When the robot backs into its dock, two sprung plungers with domed tips press on two contacts and charge it with 10 A. Design the contact. It sits on an insulating bar, 25 mm square in section, whose top edges have 1.5 mm chamfers. Datum is the top of the bar, midway between its front and rear faces. A plunger comes from the rear and meets the contact 8 mm below the bar's top; the robot docks to within 12 mm sideways and 5 mm in height. The two contacts' middles are 80 mm apart, and they must stay well separated.

Two M4 threads in the bar's top, 11 mm to each side of the contact's middle and 1 mm to the rear of the datum, can hold it, and the charging lead needs a screw to go under. The plungers rub at each docking, in indoor air. The yearly need is 400.

The screws are on top of the bar and the plunger comes from behind, so the contact is an angle over the rear edge. I cut it from 1.5 mm brass, fold it once and plate it with nickel, because bare brass tarnishes and the plungers rub.

It is 40 mm wide. With 12 mm of docking error to either side, a plunger still lands 8 mm from the edge, and 40 mm of bare bar remain between the two contacts. The rear face reaches from 1.5 mm above the bar's top to 17.5 mm below it, so the plunger's range of 3 to 13 mm below stays on the flat part.

The inner bend radius is 1.5 mm, and the bar's chamfer makes room for it. Two 4.5 mm holes take the M4 screws. Two screws keep the contact from twisting, and one of them also holds the lead's ring terminal. The section, 40 x 1.5 mm, is ample for 10 A.

The part in FreeCAD (millimetres):

```python
"""Charging contact."""

import math
import FreeCAD as App
import Part
from FreeCAD import Vector


def two(x, about=(0, 0)):
    return [(about[0] + i * x, about[1]) for i in (1, -1)]


CLEAR = {3: 3.4, 4: 4.5, 5: 5.5, 6: 6.6, 8: 9}  # ISO 273 clearance holes
BLOCK = (126, 25, 25)
CONTACT_W = 40
CONTACT_T = 1.5
CONTACT_H = 19
CONTACT_LEG = 20
CONTACT_HOLES = two(11, (0, 1))


t, face = CONTACT_T, (BLOCK[1] + CONTACT_T) / 2

# Section of the sheet, bent at an inner radius of t
x = -CONTACT_W / 2
back, inner, outer = face - CONTACT_LEG, face - t / 2, face + t / 2
bottom = t - CONTACT_H
center = Vector(x, inner - t, -t)
diagonal = Vector(0, math.sqrt(0.5), math.sqrt(0.5))

p1 = Vector(x, back, 0)
p2 = Vector(x, inner - t, 0)
p3 = Vector(x, inner, -t)
p4 = Vector(x, inner, bottom)
p5 = Vector(x, outer, bottom)
p6 = Vector(x, outer, -t)
p7 = Vector(x, inner - t, t)
p8 = Vector(x, back, t)

section = Part.Wire([
    Part.LineSegment(p1, p2).toShape(),
    Part.Arc(p2, center + diagonal * t, p3).toShape(),
    Part.LineSegment(p3, p4).toShape(),
    Part.LineSegment(p4, p5).toShape(),
    Part.LineSegment(p5, p6).toShape(),
    Part.Arc(p6, center + diagonal * (2 * t), p7).toShape(),
    Part.LineSegment(p7, p8).toShape(),
    Part.LineSegment(p8, p1).toShape(),
])
contact = Part.Face(section).extrude(Vector(CONTACT_W, 0, 0))

for hole_x, hole_y in CONTACT_HOLES:
    contact = contact.cut(Part.makeCylinder(CLEAR[4] / 2, 3 * t, Vector(hole_x, hole_y, -t)))

result = contact
Part.show(result)
```
